- Bevel pinion that turns one neck of a transforming toy, and lets go when the neck is forced.
- Datum: the large end of its teeth, z toward the small end.
- Mates with a 24-tooth bevel gear of module 1, 7 mm face, axes 25° apart; the ratio is 1.5. That gear's profile shift is -0.15.
- Runs loose on a 4 mm shaft. A 9 mm washer backs it at z = 7.
- Its outside is the shaft's bearing, in a case bore of 13.1 mm from z = -0.7 to -8.6.
- Driven by a coaxial gear whose recess is 13.3 across, with its floor at z = -11.8. That floor will be shaped to suit this part.
- A spring presses the two together with 35 N, and with 7.5 N more for each millimetre that they part.
- Release: about 0.4 N m here, both ways, at any of many re-engagements, without losing the teeth's timing.
- Greased; 100,000 a year.

A ratio of 1.5 against 24 teeth gives 16. At the 0.4 N m release the teeth carry about 54 N at mid-face, or 54 / (7 × 0.92 × 0.3) = 28 MPa. Moulded PBT-GF30 takes that well, and it holds its size for a hub that is also a journal.

The hub is 13 mm across and 10.5 long, so it passes through the bearing into the driving gear's recess. Eight ramped dogs, 1.2 mm high, stand on its end at a mean radius of 4.8 mm. Their flanks rise at 50°. At their crests the spring gives 43 N. With 11° of friction they let go at 43 × 0.0048 × tan 61° = 0.37 N m, which grease and wear will shift, so it needs a test. Left whole, the outer corners of the dogs' feet would stand out 0.09 mm beyond the hub's drafted end and catch in the mould. So the dogs are trimmed to a circle of 12.8 mm, just inside the 12.82 mm of that end. This takes only the lowest 0.1 mm of the corners and leaves the rest of the flanks whole.

Sixteen teeth over eight dogs makes exactly two teeth to a dog. Wherever the clutch drops back in, the bevel teeth are in time. The 4.1 mm bore runs free on the shaft.

The part in CadQuery (millimetres):

```python
"""Clutch pinion. Its hub is the twist shaft's front journal. It has two teeth to a dog, so it is in time on any dog."""

from math import acos, atan, cos, degrees, pi, radians, sin, tan
import cadquery as cq

NECK_TILT = 25  # the neck axes point outward and up, so that the body rises as it rolls over
MODULE = 0.5
THINNING = 0.04
PIN_LAND = 14
BEVEL_MODULE, BEVEL_Z, BEVEL_FACE, BEVEL_SHIFT = 1, (16, 24), 7, 0.15
PINION_CONE = degrees(atan(sin(radians(NECK_TILT)) / (BEVEL_Z[1] / BEVEL_Z[0] + cos(radians(NECK_TILT)))))
CONE_HEIGHT = BEVEL_MODULE * BEVEL_Z[0] / 2 / tan(radians(PINION_CONE))
LINE_BORE = 4.1
BEVEL_HUB_D = 13
CLUTCH_HUB_L = 10.5
DOGS, DOG_R, DOG_H, DOG_FLANK = 8, (3.7, 5.9), 1.2, 50
DOG_TRIM_D = 12.8  # inside the hub's drafted end, so that the dogs' feet don't catch in the mould


def turned(profile):
    """A profile of (radius, place along the axis) revolved about Z."""
    return cq.Workplane("XZ").polyline(profile).close().revolve(360, (0, 0, 0), (0, 1, 0))


def teeth(count, module, shift, cone):
    """Involute teeth of 20 degrees, with a tooth on +X; on a pitch cone they are those of its back cone."""
    lean, pressure = cos(radians(cone)), radians(20)
    pitch = module * count / 2 / lean
    base, tip, root = pitch * cos(pressure), pitch + module * (1 + shift), pitch - module * (1.25 - shift)

    def flank(r, side, tooth):
        roll = acos(min(base / r, 1))
        half = (module * (pi / 2 + 2 * shift * tan(pressure)) - THINNING * module / MODULE) / (2 * pitch) + tan(pressure) - pressure - tan(roll) + roll
        turn, radius = 2 * tooth * pi / count + side * half / lean, module * count / 2 + (r - pitch) / lean
        return radius * cos(turn), radius * sin(turn)

    middle = base + (tip - base) * 0.45
    outline = cq.Workplane("XY").moveTo(*flank(base, -1, 0))
    for k in range(count):
        outline = (
            outline.threePointArc(flank(middle, -1, k), flank(tip, -1, k))
            .lineTo(*flank(tip, 1, k))
            .threePointArc(flank(middle, 1, k), flank(base, 1, k))
            .lineTo(*flank(root, 1, k))
            .lineTo(*flank(root, -1, k + 1))
            .lineTo(*flank(base, -1, k + 1))
        )
    return outline.close().val()


def pin_bore(z0, z1, d, land=PIN_LAND):
    """A bore for a pin or shaft; in a long hub it widens beyond its land."""
    r, middle, half = d / 2, (z0 + z1) / 2, min(z1 - z0 - 1, land) / 2
    mouth = r + max(0.08, (z1 - middle - half) * tan(radians(0.6)))
    return turned([(0, z0), (mouth, z0), (r, middle - half), (r, middle + half), (mouth, z1), (0, z1)])


def bevel():
    """Teeth of the bevel pinion, large end at z = 0, tapering to the apex on +Z."""
    large = teeth(BEVEL_Z[0], BEVEL_MODULE, BEVEL_SHIFT, PINION_CONE)
    small = large.scale(1 - BEVEL_FACE / CONE_HEIGHT).moved(cq.Location((0, 0, BEVEL_FACE)))
    return cq.Workplane(obj=cq.Solid.makeLoft([large, small], True))


def dog(z):
    """A ramped face tooth, pointing down from z; such teeth ride over each other when the clutch slips."""
    half, spread = pi / DOGS / 2, DOG_H / 2 / tan(radians(DOG_FLANK)) - 0.03
    plan = [(r * cos(half), side * r * sin(half)) for r, side in zip((*DOG_R, *DOG_R[::-1]), (-1, -1, 1, 1))]
    down = cq.Plane(origin=(0, 0, z), xDir=(1, 0, 0), normal=(0, 0, -1))
    return (
        cq.Workplane(down)
        .polyline(plan)
        .close()
        .offset2D(spread, "intersection")
        .extrude(DOG_H, taper=90 - DOG_FLANK)
    )


hub_end_r = BEVEL_HUB_D / 2 - CLUTCH_HUB_L * tan(radians(0.5))
hub = turned([(0, 0), (BEVEL_HUB_D / 2, 0), (hub_end_r, -CLUTCH_HUB_L), (0, -CLUTCH_HUB_L)])
part = bevel().union(hub)

trim = cq.Workplane("XY", origin=(0, 0, 1 - CLUTCH_HUB_L)).circle(DOG_TRIM_D / 2).extrude(-DOG_H - 2)
trimmed_dog = dog(-CLUTCH_HUB_L).intersect(trim)
for k in range(DOGS):
    part = part.union(trimmed_dog.rotate((0, 0, 0), (0, 0, 1), 180 / DOGS + 360 / DOGS * k))

result = part.cut(pin_bore(-CLUTCH_HUB_L, BEVEL_FACE, LINE_BORE))
```
